The elbow links a robot's lower arm to its forearm. Origin on the J3 axis (y), forearm towards −x, z up.

- Near side: reducer output at y = −39, pilot Ø29, twelve M3 on Ø40; its Ø64 body turns 1 mm clear. A steel bush, put in from inside, centres the housing on the pilot; its Ø47 flange lies under the screws' heads.
- Far side: bearing 50 × 65 × 7, y = 34 to 41, with a harness through it.
- Front: J4 reducer flange at x = −68, z = 30; body Ø64, twelve M3 on Ø74. The harness leaves through its centre.
- J4 motor: 35 mm square, 86 long, axis 60.4 below J4, entering from the rear. Its 2 mm plate bears at x = −15, with M4 at y = ±22.5.
- Rear, at x = 56: a lid on four M3 at y = ±31, z = −47 and 58; a harness bracket on two M4 at y = −18.5, z = 9.5 and 17; an earth wire on one M4 at y = 30.5, z = 30.
- Fork cheeks: y = ±43 near the joint, ±48 beyond radius 49. Their round ends stop at radius 53, or 56 at the near one's zero mark; the crossbar between them begins 98 from the axis.
- Stop faces on the far cheek: radius 52 to 66, y = 41 to 47.5, 30° either side of the line to the shoulder. They are rubber pads on a land that fills the space between them and also stands in to y = 41. Meet them 1° past −55° and +190°, counted upwards from square.

Peak torque is 56 N m at J3 and 22 N m at J4. Two M6 eyes lift the 27 kg arm and come out before J3 turns. We need 500 a year.

This is a hollow box with seats on three sides, moving at the end of an arm. Sand-cast A356 keeps it light, and a core forms the room for motor, belt and harness.

The side walls are 7 mm thick. Hubs run out to y = ±41, leaving 2 mm to each cheek; the reducer side is then milled back to y = −39. The far hub is bored for the bearing, with 0.3 mm of end room.

At the front, a Ø100 neck surrounds the Ø64 bore and gives the M3 threads 8 mm of depth. Two inner ledges carry the motor plate. The rear opening is 52 mm wide, and 60 mm where that plate must pass.

Two cast lugs, each 12° wide, reach out to y = 46.5 on the far side and meet the stop faces without touching the cheek. The lifting eyes screw into Ø14 bosses that run down into the wall. Standing alone, these would trap the sand between them, about 10 mm high, in a mould that parts at y = 0. So a cast web joins the two, 16 mm wide at the parting and 14.5 mm at the eyes, and its top is milled flat with theirs at z = 87.

The model, in build123d:

```python
"""Elbow housing."""

import functools
import math
from typing import NamedTuple
from build123d import *

ELBOW_RISE = 30
J3_RANGE = (-55, 190)
OVERRUN = 1
DRAFT = 1.2
WALL = 6
LEAD = 0.5
SLIDE = 0.01  # play of a bearing's outer ring that slides into its H7 seat; its inner ring is pressed on the shaft
FLOAT = 0.3
SLOPE = math.tan(math.radians(DRAFT))
PITCH = {2: 0.4, 2.5: 0.45, 3: 0.5, 4: 0.7, 5: 0.8, 6: 1, 8: 1.25}
CLEAR = {2: 2.4, 2.5: 2.9, 3: 3.4, 4: 4.5, 5: 5.5, 8: 9}


class Unit(NamedTuple):
    """Hollow strain wave unit with its own crossed roller bearing; z = 0 is the flange's input side."""
    od: float
    flange: float
    pcd: float
    screw: float
    body: float
    depth: float
    out_z: float
    in_z: float
    bore: float
    shaft: float
    out_d: float
    out_pcd: float
    out_n: int
    out_screw: float
    in_d: float
    in_pcd: float
    teeth: int  # of its pulley
    lap: float  # of its pulley over the input end

    @property
    def pilot(self):
        """The mouth of the shaft seal's bore, on which the next link is centred."""
        return self.shaft + 5

    @property
    def belt_z(self):
        """The middle of its pulley and belt."""
        return self.in_z + self.lap - PULLEY_W / 2


class Motor(NamedTuple):
    """AC servo motor with brake and encoder, with its slotted plate and pulley; z = 0 is its face. All but the smallest are round behind a square flange."""
    name: str
    plate: str
    pulley: str
    plug: str  # for phases, earth and brake
    watts: int
    torque: float  # N m without end, and what the brake holds; three times this at peak
    amps: float
    side: float
    cap: float  # across the encoder
    stator: float
    brake: float
    encoder: float
    pilot: float
    pcd: float
    screw: float
    shaft: float
    shaft_l: float
    plate_l: float
    plate_t: float
    slot_y: float
    teeth: int
    hub: float
    rim: float
    set_screw: float


UNIT25 = Unit(115, 9, 102, 4, 90, 27.5, 21, -33.5, 29, 35, 76, 57, 12, 4, 42, 35.5, 60, 3)
UNIT25C = Unit(107, 9, 96, 4, 84, 26, 21, -32, 21, 26, 70, 46, 8, 5, 34, 27.5, 48, 4)  # the slimmer cup type
UNIT17 = Unit(84, 7, 74, 3, 64, 28.5, 20, -35.5, 19, 24, 54, 40, 12, 3, 32, 25.5, 44, 5.5)
BIG = Motor("Large", "Large", "Large", "Mini-Fit 2x3", 100, 0.32, 1.1, 40, 40, 56, 29, 20, 30, 46, 4, 8, 25, 41, 3, 26, 24, 16, 26, 4)
LONG = BIG._replace(name="Shoulder", watts=150, torque=0.48, amps=1.6, stator=68)
UPRIGHT = BIG._replace(name="Turret", pulley="Turret", teeth=18, rim=21)
MID = Motor("Roll", "Roll", "Roll", "Micro-Fit 2x3", 60, 0.19, 0.7, 35, 25, 46, 22, 18, 25, 39, 3, 6, 22, 36, 2, 22.5, 20, 14, 23, 3)
SMALL = Motor("Small", "Small", "Small", "Micro-Fit 2x3", 30, 0.095, 0.45, 25, 25, 46, 22, 18, 20, 28, 3, 5, 22, 30, 2, 17, 20, 14, 23, 3)
EAR_W = 13
UNIT_SCREWS, WRIST_TEETH = 12, 24
BELT_PITCH = 3
BELTS = {1: (70, UNIT25.teeth, UPRIGHT), 2: (96, UNIT25C.teeth, LONG), 3: (119, UNIT17.teeth, BIG),  # belt teeth, driven teeth, motor
         4: (73, UNIT17.teeth, MID), 5: (105, WRIST_TEETH, SMALL), 6: (84, WRIST_TEETH, SMALL)}
PULLEY_W = 10
B6810 = (50, 65, 7)
J3_PAD = (6.5, 14, 3)
SHEET = 2
HEAD_Y, HUB_Y, HUB_R, INNER_Y = 39, 41, 45, 32  # the elbow's side, hub face, hub radius and inside
J3_STOP_R, J3_STOP_Y, J3_STOP_HALF, J3_LUG = 52, 46.5, 30, 12  # the J3 pads lie on the far cheek; degrees to each pad's face, and across a lug of the elbow
ELBOW_FRONT = -50
ELBOW_BACK = 56
ELBOW_LOW = 55
ELBOW_ROWS = [(ELBOW_FRONT, 63, 46), (-32, 69, 41), (-14, 77, 27), (4, 82, 14), (22, 84, 7), (39, 82, 6), (ELBOW_BACK, 72, 6)]  # x, shoulder, crown angle
NECK_R, NECK_X, NECK_L = 50, -68, 12
EYE_X = -36
EYE_Y = 35
EYE_Z = 87
EYE_BOSS = 7
EYE_ROOT, EYE_TAPER = 53, 12  # each boss runs out into the wall, clear of the land of the J3 pads
J4_LEDGE_X, ELBOW_TIE_Y, ELBOW_TIE_Z = -15, -18.5, -1
LID_SCREWS = [(31, -47, -45), (-31, -47, -135), (31, 58, 45), (-31, 58, 135)]
BRACKET_W = 12
BRACKET_FOOT = 23
BRACKET_HOLES = (10.5, 18)
X, Y, Z = Vector(1, 0, 0), Vector(0, 1, 0), Vector(0, 0, 1)
CENTRE = [(0, 0)]


def facing(origin, normal, across=X):
    return Plane(origin=origin, x_dir=across, z_dir=normal)


def polar(r, angle):
    return r * math.cos(math.radians(angle)), r * math.sin(math.radians(angle))


def bolt_circle(pcd, count, start=0):
    return [polar(pcd / 2, start + 360 * k / count) for k in range(count)]


def outline(corners):
    """A face through the corners (x, y) or (x, y, radius)."""
    points, stops = [Vector(c[0], c[1]) for c in corners], []
    for k, corner in enumerate(corners):
        p, r = points[k], corner[2] if len(corner) > 2 else 0
        a, b = (points[k - 1] - p).normalized(), (points[(k + 1) % len(points)] - p).normalized()
        half = math.acos(max(-1, a.dot(b))) / 2
        stops.append((p + a * (r / math.tan(half)), p + (a + b).normalized() * (r / math.sin(half) - r), p + b * (r / math.tan(half))) if r else (p,))
    edges = []
    for stop, following in zip(stops, stops[1:] + stops[:1]):
        if len(stop) == 3:
            edges.append(Edge.make_three_point_arc(*stop))
        if (stop[-1] - following[0]).length > 1e-6:
            edges.append(Edge.make_line(stop[-1], following[0]))
    face = Face(Wire(edges))
    return face if face.normal_at().Z > 0 else outline(corners[::-1])


def oblong(x0, x1, y0, y1, r=0):
    return outline([(x0, y0, r), (x1, y0, r), (x1, y1, r), (x0, y1, r)])


def symmetric(half):
    """A face from the corners (x, y, radius) of its right half."""
    return outline(half + [(-x, y, r) for x, y, r in half[::-1]])


def wedge(r0, r1, start, end, inset=0, corner=0):
    """A stop lug between two radii, whose flanks lie parallel to the rays at start and end, inset from them."""
    def flank(r, angle, way):
        return tuple(a + b for a, b in zip(polar(r, angle), polar(inset, angle + 90 * way)))
    return outline([flank(r0, start, 1), (*flank(r1, start, 1), corner), (*flank(r1, end, -1), corner), flank(r0, end, -1)])


def crowned(half, low, low_angle, high, high_angle, r):
    """A section with flat sides at +-half and two bowed ends, which leave the sides at -low and high."""
    def nose(at, angle, way):
        a = math.radians(angle)
        return way * (at + half * math.tan(a)), 0, (half / math.cos(a) - r * math.tan(math.pi / 4 - a / 2) - 1) / math.tan(a)
    return outline([nose(low, low_angle, -1), (-low, -half, r), (high, -half, r), nose(high, high_angle, 1), (high, half, r), (-low, half, r)])


def prism(plane, face, start, end, edge=0):
    """The face drawn along the plane's normal, with both ends' edges rounded."""
    with BuildPart() as solid:
        extrude(plane.offset(start) * face, end - start, dir=plane.z_dir)
        if edge:
            ends = solid.faces().sort_by(Axis(plane.origin, plane.z_dir))
            fillet(ends[0].edges() + ends[-1].edges(), edge)
    return solid.part


def drafted(plane, face, half, edge=0):
    """The face drawn to both sides of a parting plane, with casting draft."""
    with BuildPart() as solid:
        extrude(face, half, taper=DRAFT)
        if edge:
            fillet(solid.faces().sort_by(Axis.Z)[-1].edges(), edge)
        mirror(about=Plane.XY)
    return plane * solid.part


def spun(corners, plane=Plane.XY):
    """A solid of revolution about the plane's normal, from corners (radius, height[, edge radius])."""
    return plane * Solid.revolve(Plane.XZ * outline(corners), 360, Axis.Z)


def notch(plane, start, end):
    """The V of a zero mark, along the plane's normal; the metal lies toward its -y."""
    return prism(plane, outline([(0, -1.2), (2.2, 1), (-2.2, 1)]), start, end)


def rod(plane, at, d, start, end):
    return Solid.make_cylinder(d / 2, end - start, Plane(plane.from_local_coords((at[0], at[1], start)), plane.x_dir, plane.z_dir))


class Cut(NamedTuple):
    """Round machined features on one face: a fitting "seat", a "recess", a drilled "hole", a flat-bottomed "sink", a reamed "pin" hole, a blind "tap" or a "through tap"."""
    name: str
    kind: str
    face: Plane
    at: list
    d: float
    depth: float


def drill_depth(cut):
    """How deep the drill's full diameter goes under a blind thread or pin hole."""
    return cut.depth + (3 * PITCH[cut.d] if cut.kind == "tap" else 1)


def cutters(cuts):
    """The metal that the cuts take away."""
    solids = []
    for cut in cuts:
        r, above = cut.d / 2, 4 if cut.kind in ("recess", "sink") else 0.5
        side = [(r + LEAD, above), (r + LEAD, 0), (r, -LEAD)] if cut.kind == "seat" else [(r, above)]
        floor = [(r, -cut.depth), (0, -cut.depth)]
        if cut.kind in ("tap", "pin"):
            core = r - (PITCH[cut.d] / 2 if cut.kind == "tap" else 0.1)
            floor[1:] = [(core, -cut.depth), (core, -drill_depth(cut)), (0, -drill_depth(cut) - core * math.tan(math.radians(20)))]
        tool = spun([(0, above), *side, *floor])
        solids += [cut.face * Pos(p[0], p[1]) * tool for p in cut.at]
    return solids


def hub_cuts(z, unit):
    """A link between the lower arm's cheeks: the reducer's output on the near side, a ball bearing on the far side."""
    near, far = facing((0, -HUB_Y, z), -Y), facing((0, HUB_Y, z), Y)
    return [Cut("output face", "recess", near, CENTRE, unit.body + 2, HUB_Y - HEAD_Y),
            Cut("bush seat", "seat", facing((0, -INNER_Y, z), Y), CENTRE, unit.pilot, HEAD_Y - INNER_Y + 0.5),
            Cut("output screws", "hole", near.offset(HEAD_Y - HUB_Y), bolt_circle(unit.out_pcd, unit.out_n), CLEAR[unit.out_screw], HEAD_Y - INNER_Y + 0.5),
            Cut("bearing seat", "seat", far, CENTRE, B6810[1] + SLIDE, B6810[2] + FLOAT),
            Cut("bearing shoulder", "recess", far.offset(-B6810[2]), CENTRE, B6810[1] - 4, HUB_Y - B6810[2] - INNER_Y + 0.5)]


def hubs(z):
    return spun([(0, -HUB_Y), (HUB_R - 1, -HUB_Y), (HUB_R + 2, 6 - HUB_Y), (HUB_R + 2, HUB_Y - 6), (HUB_R - 1, HUB_Y), (0, HUB_Y)], facing((0, 0, z), Y))


def hub_holes(z, unit):
    """Cored holes on the joint's axis: for the output bush, and for the harness."""
    axis = facing((0, 0, z), Y)
    return [rod(axis, (0, 0), unit.shaft, -HUB_Y - 6, 2 - INNER_Y), rod(axis, (0, 0), B6810[1] - 9, INNER_Y - 2, HUB_Y + 6)]


def centres(axis):
    """Distance between the pulleys that the axis's belt gives."""
    teeth, driven, motor = BELTS[axis]
    free = BELT_PITCH * (teeth - (driven + motor.teeth) / 2)
    step = BELT_PITCH * (driven - motor.teeth) / math.tau
    return round((free + math.sqrt(free ** 2 - 8 * step ** 2)) / 4, 2)


J3_STOPS = 270 - J3_STOP_HALF, 270 + J3_STOP_HALF  # the rays on which the elbow's lugs meet the pads
NECK, ELBOW_REAR = facing((NECK_X, 0, ELBOW_RISE), -X, -Z), facing((ELBOW_BACK, 0, 0), X, Y)
J4_LEDGE, ELBOW_EARTH = facing((J4_LEDGE_X, 0, ELBOW_RISE - centres(4)), X, Z), facing((ELBOW_BACK, 30.5, 30), X, Y)
J4_SEATS = [oblong(-EAR_W / 2, EAR_W / 2 - 0.5, way * (MID.slot_y - 5), way * (MID.slot_y + 5), 2) for way in (-1, 1)]
EYES = [(EYE_X, -EYE_Y), (EYE_X, EYE_Y)]
J3_LUGS = J3_STOPS[1] + J3_RANGE[1] + OVERRUN - 360, J3_STOPS[0] + J3_RANGE[0] - OVERRUN - J3_LUG  # where each stop lug begins


def slots(motor):
    return [(0, -motor.slot_y), (0, motor.slot_y)]


ELBOW_CUTS = [Cut("lid screws", "tap", ELBOW_REAR, LID_SCREWS, 3, 7),
              Cut("tie bracket screws", "through tap", ELBOW_REAR, [(ELBOW_TIE_Y, ELBOW_TIE_Z + u) for u in BRACKET_HOLES], 4, 12.5),
              Cut("earth screw", "through tap", ELBOW_EARTH, CENTRE, 4, 12.5),
              Cut("motor plate screws", "through tap", J4_LEDGE, slots(MID), 4, 8.5),
              *hub_cuts(0, UNIT17),
              Cut("J4 reducer bore", "seat", NECK, CENTRE, UNIT17.body, NECK_L + 1),
              Cut("J4 reducer screws", "tap", NECK, bolt_circle(UNIT17.pcd, UNIT_SCREWS), 3, 8),
              Cut("lifting eyes", "tap", Plane.XY.offset(EYE_Z), EYES, 6, 12)]


def elbow_section(shoulder, crown, wall=0, half=HEAD_Y, r=11):
    return Rot(0, 0, 90) * crowned(half, ELBOW_LOW - 1 - wall, 5, shoulder - wall, crown, r)


@functools.cache
def elbow_body():
    with BuildPart() as body:
        loft([Plane.YZ.offset(x) * elbow_section(shoulder, crown) for x, shoulder, crown in ELBOW_ROWS])
        fillet(body.faces().sort_by(Axis.X)[0].edges(), 7)
        for way in (-1, 1):  # draft
            split(bisect_by=Plane((ELBOW_FRONT + 0.1, 0, 0), z_dir=(1, way * SLOPE, 0)))
        with BuildSketch(NECK.offset(-NECK_L)):
            Circle(NECK_R)
        with BuildSketch(NECK.offset(-NECK_L - 17)), Locations((-5, 0)):
            Ellipse(NECK_R - 5, INNER_Y + 1)
        loft()
        add(rod(NECK, (0, 0), 2 * NECK_R, -NECK_L, 0))
        add(hubs(0))
        for x, y in EYES:
            add(spun([(0, EYE_ROOT), (3, EYE_ROOT), (EYE_BOSS, EYE_ROOT + EYE_TAPER, 10), (EYE_BOSS, EYE_Z), (0, EYE_Z)], facing((x, y, 0), Z)))
        web = oblong(EYE_X - EYE_BOSS - 1, EYE_X + EYE_BOSS + 1, EYE_ROOT, EYE_Z + 1)  # joins the eyes' bosses, which would else trap the sand between them
        add(drafted(Plane.XZ, web, EYE_Y + 1).split(Plane.XY.offset(EYE_Z), Keep.BOTTOM))  # its top is milled flat with theirs
        add(drafted(Plane.XZ, oblong(-6, 24, 52, 71, 3), HUB_Y + 1, 1).split(Plane.XZ))  # pad for the zero mark
        add(notch(facing((0, -HUB_Y - 1, 0), Z, -X), 52, 71), mode=Mode.SUBTRACT)
        for start in J3_LUGS:
            lug = wedge(J3_STOP_R - 1, J3_STOP_R + J3_PAD[1] + 1, start, start + J3_LUG, -J3_STOP_Y * SLOPE)
            add(drafted(Plane.XZ, lug, J3_STOP_Y).split(Plane.XZ, Keep.BOTTOM))
    return body.part


@functools.cache
def elbow_room():
    with BuildPart() as room:
        loft([Plane.YZ.offset(x) * elbow_section(shoulder, crown, 5, INNER_Y, 5) for x, shoulder, crown in ELBOW_ROWS])
        split(bisect_by=Plane.YZ.offset(ELBOW_FRONT + WALL))
        split(bisect_by=ELBOW_REAR.offset(-12), keep=Keep.BOTTOM)
        for way in (-1, 1):  # ledges for the J4 motor plate
            add(prism(J4_LEDGE, oblong(-EAR_W / 2 - 2, EAR_W / 2 - 0.5, way * (MID.slot_y - 5), way * HEAD_Y, 2), -8, -1), mode=Mode.SUBTRACT)
        add([prism(J4_LEDGE, seat, -1, 0) for seat in J4_SEATS], mode=Mode.SUBTRACT)
        add(prism(ELBOW_REAR, symmetric([(20, -50.5, 3), (30, -39, 3), (30, -21, 3), (26, -15, 3), (26, 56, 3)]), -14, 6))  # widest where the J4 motor's plate goes in
        add(prism(ELBOW_REAR, oblong(-HEAD_Y, ELBOW_TIE_Y + BRACKET_W / 2, ELBOW_TIE_Z + 2 * SHEET + 0.5, ELBOW_TIE_Z + BRACKET_FOOT, 3), -12, 6), mode=Mode.SUBTRACT)  # lug for the tie bracket
        add(spun([(0, 6), (UNIT17.body / 2 - 2.5, 6), (UNIT17.body / 2 - 2.5, -NECK_L), (UNIT17.body / 2 + 1.5, -NECK_L),
                  (UNIT17.body / 2 + 1.5, -UNIT17.depth - 1.5), (0, -UNIT17.depth - 1.5)], NECK))
        add(hub_holes(0, UNIT17))
    return room.part


body = elbow_body()
room = elbow_room()
cuts = ELBOW_CUTS

with BuildPart() as link:
    add(body)
    add(room, mode=Mode.SUBTRACT)
    for cut in cuts:
        add(cutters([cut]), mode=Mode.SUBTRACT)

result = link.part
```
